Fixed column under a welding robot's first, upright axis. Datum: that axis at the column's underside; x forward, z up.

- Above: a reducer's output, face at z = 276, pilot 128 by 4 mm, nine M10 and a 6 mm dowel on a 100 mm circle. Its case turns: 158 mm wide from z = 282 up, and 190 mm wide, with its screw heads, from z = 290 up. The turning disc above starts at z = 319; a ledge on it hangs to z = 313, and beyond a radius of 163 mm to z = 293. With the axis at zero, a 6 mm pin goes through the disc into the column at (-104, 52). An M8 grease plug, 22 mm off the axis in the output face, must stay reachable.
- Below: M16 threads at (±100, ±132).
- Rear: a connector panel, front side on x = 0, with M5 screws at y = ±101 and z = 90, 149 and 208, sealed by foam 10 mm wide. Plugs stand 200 mm out behind it.
- Stop: a 20 mm pin circles at 130 mm radius, its end at z = 291. It must be free over ±165° and meet a rubber-faced stop just beyond, with up to 22 kN.
- Torque 1.5 kN m; tilting moment 4.3 kN m in a crash.
- Spatter and dust. 300 a year.

The plugs need room under the deck, so from the side the base is a C, open to the rear. Grey iron suits a heavy, still part, and a sand mould gives the hollow column in one piece. It is cast on its side round one core, then milled from above and below.

Walls are about 11 mm and the foot is 22 mm. The tilting moment puts about 11 kN on each M16 (4.3 kN m over 200 mm, two bolts), which is light work for them. Under the reducer's screws the deck is 20 mm thick. Nine M10 at 45 kN, friction 0.15 and 50 mm radius hold 3.0 kN m, twice the torque.

A 150 mm opening in the sole lets those screws be driven before the base is bolted down. A collar rises to z = 312 round the turning case and shields the gap. The stop lug has flanks that point to the axis, so the pin meets them square, and a console below leads the blow into the deck. A cast wall with a window backs the panel's gasket.

A sand casting of this height can be 2 mm out, which sets two sizes under what turns. The console's top is at z = 287, 1 mm below the deck's, and the stop pin passes 3.6 mm above the raw iron. At 290 that gap would be 1.6 mm, and the console would cover nearly half of the zero pin's hole with up to 0.7 mm of iron. The deck is milled out to a radius of 82 mm, 3 mm beyond the part of the reducer's case that turns 2 mm above it. Milled only to 76 mm, it would leave a raw ring under the case's edge, which could use up those 2 mm.

CAD program (build123d, mm):

```python
"""Base."""

import math
from functools import cache
from typing import NamedTuple
from build123d import *

DRAFT, STOCK = 1.5, 3  # degrees; metal left on faces that are machined
BASE_FOOT_T, BASE_FOOT_Y, BASE_REAR, BASE_FRONT, BASE_Y, BASE_WALL = 22, 152, -130, 145, 110, 11
BASE_BOLT_X, BASE_BOLT_Y = 100, 132
DECK_UNDER, DECK_TOP, DECK_BOSS, COLLAR_R, COLLAR_TOP = 266, 288, 256, 109, 312
PANEL_FROM = 76
PANEL_TO = 222
BULKHEAD_T = 10
GASKET_SQUEEZED = 3.5
GASKET_W = 10
STOP_FROM = 118
STOP_TO = 148
STOP_ANGLE = 6.5
STOP_LOW = 291
STOP_H = 14
WAIST_SEAT = 316


class Servo(NamedTuple):
    square: float
    length: float
    pilot: float
    pilot_h: float
    pcd: float
    screw: int
    flange_t: float
    shaft: float
    shaft_l: float
    key: int  # the width of its parallel key
    plug_h: float
    tap: int  # the thread in the shaft's end


class Cycloid(NamedTuple):
    pilot: float
    pilot_l: float
    flange: float
    flange_t: float
    pcd: float
    screw: int
    face: float  # from the seat to the output face
    output: float
    output_pcd: float
    output_screw: int
    output_count: int
    motor: Servo
    motor_at: float  # from the seat back to the motor's flange
    seal: tuple  # shaft, bore, width
    module: float
    pinion: tuple  # its hub's diameter and end, and where its teeth begin and end
    outlet: tuple  # the grease plug in the output face: thread, distance from the axis


SERVO_130 = Servo(130, 182, 110, 5, 145, 8, 14, 22, 55, 6, 26, 6)
BIG = Cycloid(160, 25, 190, 18, 175, 8, 40, 128, 100, 10, 9, SERVO_130, 55, (45, 62, 8), 1.25, (36, 6, 19, 29), (8, 22))
OUTPUT_PILOT = 4
DOWEL = 6
SMALL_DOWEL = 3
SMALL_DOWEL_L = 10
FIT = 0.02  # what a pilot's seat is larger than the pilot
MILLED_FIT = 0.04  # the same for seats over 100: the top of H7; they are finished with the end mill, not bored
DOWEL_PLAY, SMALL_DOWEL_PLAY = 1, 0.4  # what a dowel's slot is longer than the dowel, at each end
ZERO_PIN = 6
MILL_POINT, JIG_POINT = 140, 118  # degrees at the points of the drills
PITCH = {3: 0.5, 4: 0.7, 5: 0.8, 6: 1, 8: 1.25, 10: 1.5, 12: 1.75, 16: 2, 20: 2.5, 25: 1.5, 40: 1.5}
CLEAR = {3: 3.4, 4: 4.5, 5: 5.5, 6: 6.6, 8: 9, 10: 11, 12: 13.5, 16: 18}
X, Y, Z = Vector(1, 0, 0), Vector(0, 1, 0), Vector(0, 0, 1)


def facing(origin, z, x=None):
    """The place at origin whose z points that way."""
    return Plane(origin, x or (Y if abs(z.X) > 0.9 else X), z).location


def at(place, *point):
    return (place * Pos(*point)).position


def way(place, direction):
    return at(place, direction) - place.position


J1 = facing((0, 0, WAIST_SEAT), -Z)


def corners(*points):
    """The corner circles (x, y, r) of a polygon (x, y, radius) that runs anticlockwise; r is negative at an inside corner."""
    circles = []
    for a, b, c in zip(points[-1:] + points, points, points[1:] + points[:1]):
        back, on = (Vector(*a[:2]) - Vector(*b[:2])).normalized(), (Vector(*c[:2]) - Vector(*b[:2])).normalized()
        centre = Vector(*b[:2]) + (back + on).normalized() * (b[2] / math.sin(math.radians(back.get_angle(on)) / 2))
        circles.append((centre.X, centre.Y, math.copysign(b[2], on.cross(back).Z)))
    return circles


def box_corners(x0, y0, x1, y1, r):
    return corners((x0, y0, r), (x1, y0, r), (x1, y1, r), (x0, y1, r))


def tangents(circles, inset=0):
    """The straight runs (start, end) of a band laid round the circles."""
    runs = []
    for (x0, y0, r0), (x1, y1, r1) in zip(circles, circles[1:] + circles[:1]):
        a = math.atan2(y1 - y0, x1 - x0) - math.acos((r0 - r1) / math.hypot(x1 - x0, y1 - y0))
        runs.append([(x + (r - inset) * math.cos(a), y + (r - inset) * math.sin(a)) for x, y, r in ((x0, y0, r0), (x1, y1, r1))])
    return runs


def outline(circles, inset=0):
    """A closed wire of lines and arcs round the circles."""
    if len(circles) == 1:
        return Wire.make_circle(circles[0][2] - inset, Plane((*circles[0][:2], 0)))
    runs, edges = tangents(circles, inset), []
    for (start, end), (following, _) in zip(runs, runs[1:] + runs[:1]):
        edges.append(Edge.make_line(start, end))
        if math.dist(end, following) > 1e-6:
            edges.append(Edge.make_tangent_arc(end, Vector(end) - Vector(start), following))
    return Wire(edges)


def across(axis, level):
    """The plane square to an axis: (y, z) across X, (x, z) across Y, (x, y) across Z."""
    return Plane.YZ.offset(level) if axis.X else Plane.XZ.offset(-level) if axis.Y else Plane.XY.offset(level)


def prism(axis, circles, start, end, inset=0):
    """An outline drawn straight along X, Y or Z from one level to another."""
    return Solid.extrude(across(axis, start) * Face(outline(circles, inset)), axis * (end - start))


def slab(axis, circles, start, end, edge=0, inset=0, draft=DRAFT):
    """The same with draft: it narrows toward its end, where the edge is rounded."""
    lean = abs(end - start) * math.tan(math.radians(draft))
    solid = Solid.make_loft([across(axis, start) * outline(circles, inset), across(axis, end) * outline(circles, inset + lean)], ruled=True)
    return solid.fillet(edge, [e for e in solid.edges() if abs(e.center().dot(axis) - end) < 1e-3]) if edge else solid


def both_ways(circles, half, edge=0, inset=0):
    """A slab to either side of the parting y = 0."""
    return [slab(Y, circles, 0, side * half, edge, inset) for side in (1, -1)]


def turned(*steps):
    """A round solid about z through (diameter, z) points; it is closed along the axis unless the first point comes again."""
    points = [(d / 2, 0, z) for d, z in steps]
    points = points[:-1] if points[0] == points[-1] else [(0, 0, steps[0][1]), *points, (0, 0, steps[-1][1])]
    points = [p for p, q in zip(points, points[1:] + points[:1]) if math.dist(p, q) > 1e-6]
    return Solid.revolve(Face(Wire.make_polygon(points)), 360, Axis.Z)


def stepped(*steps):
    """A round solid about z of (diameter, from, to) steps."""
    return turned(*[point for d, start, end in steps for point in ((d, start), (d, end))])


class Flat(NamedTuple):
    """A face or the floor of a pocket: all within the outline is taken off, up to rise above it."""
    name: str
    out: Vector
    level: float
    circles: list
    rise: float = 2 * STOCK
    frame: Location = Pos()
    cored: float = 0

    def solids(self):
        sense = sum(self.out)
        return [self.frame * prism(self.out * sense, self.circles, self.level, self.level + sense * self.rise)]


class BackFace(Flat):
    """A face on the hidden side of a flange."""


class DowelSlot(Flat):
    """A short slot whose flanks fit a dowel."""


class Seat(NamedTuple):
    """A bore from a mouth, with its lead-in chamfer; cored is the hole that the casting has there."""
    name: str
    mouth: Vector
    out: Vector
    d: float
    depth: float
    cored: float = 0
    lead: float = 0.8
    rise: float = 0

    def solids(self):
        top = [(self.d + 2 * self.lead, 0)] if self.lead else [(self.d, self.rise)]
        return [facing(self.mouth, self.out) * turned((self.d, -self.depth), (self.d, -self.lead), *top)]


class Holes(NamedTuple):
    """Drilled, tapped or reamed holes; sink is the (diameter, height) of a counterbore or spot face above each mouth, and lead the chamfer on it."""
    name: str
    mouths: list
    out: Vector
    d: float
    depth: float
    kind: str = "drill"
    through: bool = True
    sink: tuple = None
    jig: bool = False
    lead: float = 0

    @property
    def drill(self):
        return {"tap": round(self.d - PITCH.get(self.d, 0) + 0.01, 1), "ream": self.d - 0.2}.get(self.kind, self.d)

    @property
    def drilled(self):
        return self.depth + (0 if self.through else {"tap": 2 * PITCH.get(self.d, 0), "ream": 0 if self.jig else 1}.get(self.kind, 0))

    def solids(self):
        cone = self.drill / 2 / math.tan(math.radians((JIG_POINT if self.jig else MILL_POINT) / 2))
        point = [] if self.through else [(0, -self.drilled - cone), (self.drill, -self.drilled), (self.drill, -self.depth)]
        top = [(self.sink[0], 0), (self.sink[0], self.sink[1])] if self.sink else []
        hole = turned(*point, (self.d, -self.depth), (self.d, -self.lead), (self.d + 2 * self.lead, 0), *top)
        return [facing(mouth, self.out) * hole for mouth in self.mouths]


class BackSpots(Holes):
    """Spot faces on the hidden side of a flange, cut through their holes."""


def machine(*features):
    """Takes the features out of the part that is being built."""
    if features:
        add([solid for feature in features for solid in feature.solids()], mode=Mode.SUBTRACT)


def ring(place, pcd, count, z=0, start=None):
    """Points on a bolt circle about the z of a place."""
    first = 180 / count if start is None else start
    return [at(place * Rot(0, 0, first + 360 * k / count), pcd / 2, 0, z) for k in range(count)]


def tapped(name, mouths, out, d, depth, **more):
    return Holes(name, mouths, out, d, depth, "tap", **{"through": False, **more})


def dowel_slot(name, place, dowel, d=SMALL_DOWEL, depth=SMALL_DOWEL_L / 2 + 0.5):
    """For a dowel that stands out along the z of a place. The slot points to that axis, where a pilot or another dowel locates the piece, so this one only clocks it."""
    x, y, z = dowel
    away = Vector(x, y).normalized() * (DOWEL_PLAY if d == DOWEL else SMALL_DOWEL_PLAY)
    return DowelSlot(f"{name} dowel slot", -Z, z + depth, slot(x - away.X, y - away.Y, x + away.X, y + away.Y, d + FIT), depth, place)


def pilot_seat(name, mouth, out, pilot, depth, cored=0):
    return Seat(f"{name} H7", mouth, out, pilot + (MILLED_FIT if pilot > 100 else FIT), depth, cored)


def output_dowel(place, unit):
    return ring(place, unit.output_pcd if unit is BIG else unit.output_pcd - 20, 1, unit.face, 0)


def output_seats(name, place, unit, web):
    """What the driven link has for a reducer's output flange."""
    back = -way(place, Z)
    return [pilot_seat(f"{name} output seat", at(place, 0, 0, unit.face - OUTPUT_PILOT), back, unit.output, OUTPUT_PILOT),
            Holes(f"{name} output screws", ring(place, unit.output_pcd, unit.output_count, unit.face), back, CLEAR[unit.output_screw], web),
            dowel_slot(name, place, output_dowel(Pos(), unit)[0], DOWEL, 8)]


def sheet(face, plane, thickness):
    return Solid.extrude(plane * face, plane.z_dir * thickness)


def pierced(circles, *holes):
    """A flat outline less holes (x, y, diameter) and windows."""
    return Face(outline(circles), [outline(h if isinstance(h, list) else [(h[0], h[1], h[2] / 2)]) for h in holes])


def slot(x0, y0, x1, y1, width):
    return [(x0, y0, width / 2), (x1, y1, width / 2)]


BASE_BOLTS = [(x, y) for x in (-BASE_BOLT_X, BASE_BOLT_X) for y in (-BASE_BOLT_Y, BASE_BOLT_Y)]
WAIST_OUTPUT = WAIST_SEAT - BIG.face
BASE_COLUMN = corners((10, 4, 28), (BASE_FRONT - 2, 4, 28), (BASE_FRONT - 2, 222, 40), (92, DECK_TOP - 1, 30), (10, DECK_TOP - 1, 28))
BASE_CHEEK = corners((-62, 6, 8), (60, 6, 8), (60, DECK_TOP, 8), (BASE_REAR, DECK_TOP, 9), (BASE_REAR, DECK_UNDER, 9), (-STOCK - 1, DECK_UNDER, 42), (-STOCK - 1, 72, 14))
BASE_SOLE = box_corners(BASE_REAR, -STOCK - 3, BASE_FRONT, BASE_FOOT_T + STOCK + 3, 8)
BASE_ROOM = corners((-200, BASE_FOOT_T + 6, 12), (BASE_FRONT - 4 - BASE_WALL, BASE_FOOT_T + 6, 12), (BASE_FRONT - 4 - BASE_WALL, 217, 30), (94, DECK_UNDER + 2, 20), (-200, DECK_UNDER + 2, 12))
PANEL_SCREWS = [(y, z) for y in (-BASE_Y + 9, BASE_Y - 9) for z in (PANEL_FROM + 14, (PANEL_FROM + PANEL_TO) / 2, PANEL_TO - 14)]
PANEL_NARROW, PANEL_BOTTOM, PANEL_TOP = BASE_Y - 20, BASE_FOOT_T + 9, DECK_BOSS - 13
WINDOW = box_corners(GASKET_W - PANEL_NARROW, PANEL_BOTTOM + GASKET_W, PANEL_NARROW - GASKET_W, PANEL_TOP - GASKET_W, 8)  # in the wall and its gasket
DECK_HOLE, WAIST_ZERO = 34, (-104, 52)  # the way to the J1 grease outlet, and the place of the zero pin
FOOT_HOLES = Holes("foot bolts", [(x, y, -2 * STOCK) for x, y in BASE_BOLTS], -Z, CLEAR[16], BASE_FOOT_T + 4 * STOCK)
BASE_UNDER = [Flat("sole", -Z, 0, box_corners(BASE_REAR - 30, -BASE_FOOT_Y - 30, BASE_FRONT + 30, BASE_FOOT_Y + 30, 25), 7),
              *[BackFace("bolt ledge", Z, BASE_FOOT_T, box_corners(-250, side * 175 - 60, 250, side * 175 + 60, 1), 6) for side in (-1, 1)]]
BASE_TOP = [Flat("deck", Z, WAIST_OUTPUT + OUTPUT_PILOT, [(0, 0, 82)], 4), *output_seats("J1", J1, BIG, WAIST_OUTPUT - DECK_BOSS + STOCK),  # no raw iron is left close under the turning case
            Holes("zero pin hole", [(*WAIST_ZERO, DECK_TOP)], Z, ZERO_PIN, 10, "ream", False)]
DECK_SPOTS = BackSpots("under the J1 screw heads", ring(J1, BIG.output_pcd, BIG.output_count, WAIST_SEAT - DECK_BOSS), -Z, CLEAR[10], 0, sink=(17.5, 4))
PANEL_HOLES = tapped("panel screws", [(0, y, z) for y, z in PANEL_SCREWS], -X, 5, 10)
BUFFER_HOLE = tapped("buffer screw", [(-STOP_TO, 0, STOP_LOW + STOP_H / 2)], -X, 6, 14)
VENT_HOLE = tapped("core vent", [(35, -BASE_Y, 137)], -Y, 6, BASE_WALL + 1, through=True)
EARTH_HOLE = tapped("earth screw", [(0, BASE_BOLT_Y, BASE_FOOT_T)], Z, 6, 12)  # on a bare spot of the far ledge


def deck_boss():  # under the heads of the J1 output screws
    return turned((136, DECK_BOSS - STOCK), (160, DECK_UNDER + 4))


def stop_lug(start, end, radius=0, grow=0):
    """The waist's lug from above; its flanks point to the axis, so that the pin meets them square."""
    half = lambda x: x * math.tan(math.radians(STOP_ANGLE)) + grow
    return [(start, -half(start), radius), (end, -half(end), radius), (end, half(end), radius), (start, half(start), radius)]


def stop_console():  # it spreads the blow on the lug into the deck
    rear, belly, top = -STOP_TO - 3, DECK_UNDER - 14, DECK_TOP - 1  # below the deck's top, clear of the stop pin and the zero pin's hole
    side = corners((rear, DECK_UNDER + 4, 6), (BASE_REAR + 2, belly, 10), (4 - COLLAR_R, belly, 10), (-78, DECK_UNDER + 8, 3), (4 - COLLAR_R, top, 3), (rear, top, 3))
    return [half & prism(Z, [(-80, 0, 73)], DECK_BOSS - 10, COLLAR_TOP) for half in both_ways(side, 74)]


@cache
def base_skin():
    lug = box_corners(-STOP_TO, DECK_TOP - 6, 8 - COLLAR_R, STOP_LOW + STOP_H, 2)
    root, *tip, other_root = stop_lug(STOP_FROM - 2, STOP_TO + 10)
    flanks = Rot(0, 0, 180) * prism(Z, corners((COLLAR_R - 10, -30, 0), root, *tip, other_root, (COLLAR_R - 10, 30, 0)), DECK_UNDER, COLLAR_TOP)
    with BuildPart() as skin:
        add(both_ways(BASE_COLUMN, BASE_Y - 0.5, 20))
        add(both_ways(BASE_CHEEK, BASE_Y, 4))
        add(both_ways(BASE_SOLE, BASE_FOOT_Y, 3))
        add(turned((2 * COLLAR_R - 3, DECK_UNDER + 6), (2 * COLLAR_R - 3, COLLAR_TOP - 3), (2 * COLLAR_R - 8, COLLAR_TOP)))
        add([half & flanks for half in both_ways(lug, 32)])
        add(stop_console())
        add(deck_boss())
    return skin.part


@cache
def base_room():
    """The room in the column, the seat of the panel, the openings in sole and deck, the cup for the reducer, and the wall that shuts the wiring in."""
    cup = WAIST_OUTPUT + OUTPUT_PILOT + STOCK
    wall = pierced(box_corners(-BASE_Y, -2 * STOCK, BASE_Y, DECK_UNDER + 4, 0), WINDOW)
    with BuildPart() as room:
        add(both_ways(BASE_ROOM, BASE_Y - BASE_WALL, 9))
        add([prism(Z, box_corners(-12, side * BASE_Y - 17, 22, side * BASE_Y + 17, 7), 60, 240) for side in (-1, 1)], mode=Mode.SUBTRACT)
        add(prism(Y, box_corners(-30, PANEL_FROM - 4, 0, PANEL_TO + 4, 3), -BASE_Y - 2, BASE_Y + 2))
        add([deck_boss(), *stop_console()], mode=Mode.SUBTRACT)
        add([stepped((150, -40, 40)), Pos(1 - BIG.outlet[1], 0, 0) * stepped((DECK_HOLE, DECK_BOSS - 10, cup + 1)), stepped((146, cup, 290))])
        add(turned((146, 290), (146, 280), (186, 280), (BIG.flange + 6, 286), (BIG.flange + 6, COLLAR_TOP + 30), (146, COLLAR_TOP + 30), (146, 290)))
        add(stepped((150, 289, COLLAR_TOP + 30)))
        add(sheet(wall, across(X, GASKET_SQUEEZED), BULKHEAD_T), mode=Mode.SUBTRACT)
    return room.part


with BuildPart() as base:
    add(base_skin())
    add(base_room(), mode=Mode.SUBTRACT)
    machine(FOOT_HOLES, *BASE_UNDER, *BASE_TOP, DECK_SPOTS, PANEL_HOLES, BUFFER_HOLE, VENT_HOLE, EARTH_HOLE)

result = base.part
```
